- Task: pass a piston's force to three levers set 120° apart. The datum is the rod's lower end.
- Lower end: in a 14 mm socket, 5 deep, held by an M5 x 12 screw that enters it by 8. An 11 x 1.5 O-ring must seal in the socket.
- Guidance: a 14 mm bush, 5 long, and a lip seal. The rod is fitted through both from above.
- Levers: round noses of 3 mm radius, 8 wide, centred at height 27. Their centres stay 5.7 to 6.2 from the axis, and their ends come within 4.2.
- Above: a chamber 17 across, its roof at 35.5 with the rod fully raised.
- Stroke 8 mm. At 12 bar, 1,558 N down or 1,742 N up may fall on one nose.
- It must be held from above while the screw is tightened.
- 500 a year.

Three noses press and slide on this part while a seal runs on it, so it needs a hard ground surface. It is turned from 16MnCr5, case-hardened except in the thread, and ground on shank and groove.

One groove, 6.1 mm wide, takes all three noses with 0.1 mm of play and keeps them in step. Its lower flank is the shoulder of the 13.96 mm shank. Only the upper flank needs a collar, 16 mm across and 4.2 mm thick, which stays above the bush because the rod goes in from above.

The noses limit the neck to 7.5 mm. Pulling on one nose gives 1,558 × 6.2 / 41.4 + 35 ≈ 270 MPa, so the neck's corners have a 1.2 mm radius.

A 2 mm slot across the top takes a screwdriver. The overall length of 34.25 mm leaves 1.25 mm under the roof.

The model, in OpenSCAD:

```openscad
// Rod.

$fn = 96;
eps = 0.01;

LEAD = 0.5;  // lead-in chamfers
BORE_D = 43;  // H7, fine-bored, hard anodised and polished to Ra 0.4
STROKE = 8;
SPIGOT_Z = 11.5;  // the piston lands here with the jaws closed
SLIDE_PLAY = 0.04;
PISTON_LAND = 1.1;
STRIP = [2.5, 1.55];  // ISO 10766 guide strip: wide, deep; with one jaw alone on the work it bears 5 MPa at 6 bar
STRIP_GROOVE = [BORE_D - 2 * STRIP[1], PISTON_LAND, STRIP[0] + 0.1];  // root diameter, from the piston's underside, wide
SEAL_GROOVE = [38.4, 2 * PISTON_LAND + STRIP_GROOVE[2], 3.1];
PISTON_RIM = SEAL_GROOVE[1] + SEAL_GROOVE[2] + PISTON_LAND;
PISTON_SOCKET = 5;
ROD_D = 14;  // its own shoulder is the lower flank of the levers' groove
ROD_Z = SPIGOT_Z + PISTON_RIM - PISTON_SOCKET;
ROD_LEAD = 0.8;  // on the rod's end and in the piston's socket, for the seals
ROD_THREAD = 10.5;
ROD_RING_GROOVE = [11.6, 1.5, 2];  // root diameter, from the rod's end, wide
COLLAR_D = 16;
COLLAR_H = 4.2;
NECK_D = 7.5;  // bears the whole piston force on one lever, when one jaw meets the work first
NECK_FILLET = 1.2;
ROD_SLOT = [2, 1.2];  // holds the rod while the piston screw is tightened
PIVOT_Z = 46.5;
LEVER_NOSE_R = 3;
NOSE_Z = PIVOT_Z - STROKE / 2;
NOSE_PLAY = 0.1;  // the nose runs as hardened, the groove is ground
GROOVE_W = 2 * LEVER_NOSE_R + NOSE_PLAY;
GROOVE_Z = NOSE_Z - GROOVE_W / 2 - ROD_Z;  // lower flank, from the rod's end
PITCH = 0.8;  // M5
RUN_OUT = 2.5;  // pitches of core hole under a blind thread
POINT = 140;  // drill point

r = (ROD_D - SLIDE_PLAY) / 2;
collar = COLLAR_D / 2;
neck = NECK_D / 2;
low = GROOVE_Z;
high = GROOVE_Z + GROOVE_W;
top = high + COLLAR_H;

// The four corners of a groove in a turned outline that runs upward at radius r.
function grooved(r, root, start, width) =
    [[r, start], [root / 2, start], [root / 2, start + width], [r, start + width]];

function arc(centre, radius, from, to, steps = 24) =
    [for (i = [0:steps])
        let (a = from + (to - from) * i / steps)
        centre + radius * [cos(a), sin(a)]];

// A blind hole down from z = 0, with the drill's point.
module drilled(d, depth) {
    point = d / 2 / tan(POINT / 2);
    rotate_extrude()
        polygon([[0, eps], [d / 2, eps], [d / 2, -depth], [0, -depth - point]]);
}

module tapped(d, pitch, depth) {
    drilled(d - pitch, depth + RUN_OUT * pitch);
    translate([0, 0, -depth])
        cylinder(d = d, h = depth + eps);
}

module body() {
    rotate_extrude()
        polygon(concat(
            [[0, 0], [r - ROD_LEAD / 2, 0], [r, ROD_LEAD]],
            grooved(r, ROD_RING_GROOVE[0], ROD_RING_GROOVE[1], ROD_RING_GROOVE[2]),
            [[r, low]],
            arc([neck + NECK_FILLET, low + NECK_FILLET], NECK_FILLET, 270, 180),
            arc([neck + NECK_FILLET, high - NECK_FILLET], NECK_FILLET, 180, 90),
            [[collar, high], [collar, top - LEAD], [collar - LEAD, top], [0, top]]
        ));
}

difference() {
    body();
    rotate([180, 0, 0])
        tapped(5, PITCH, ROD_THREAD);
    translate([-collar - 1, -ROD_SLOT[0] / 2, top - ROD_SLOT[1]])
        cube([COLLAR_D + 2, ROD_SLOT[0], ROD_SLOT[1] + eps]);
}
```
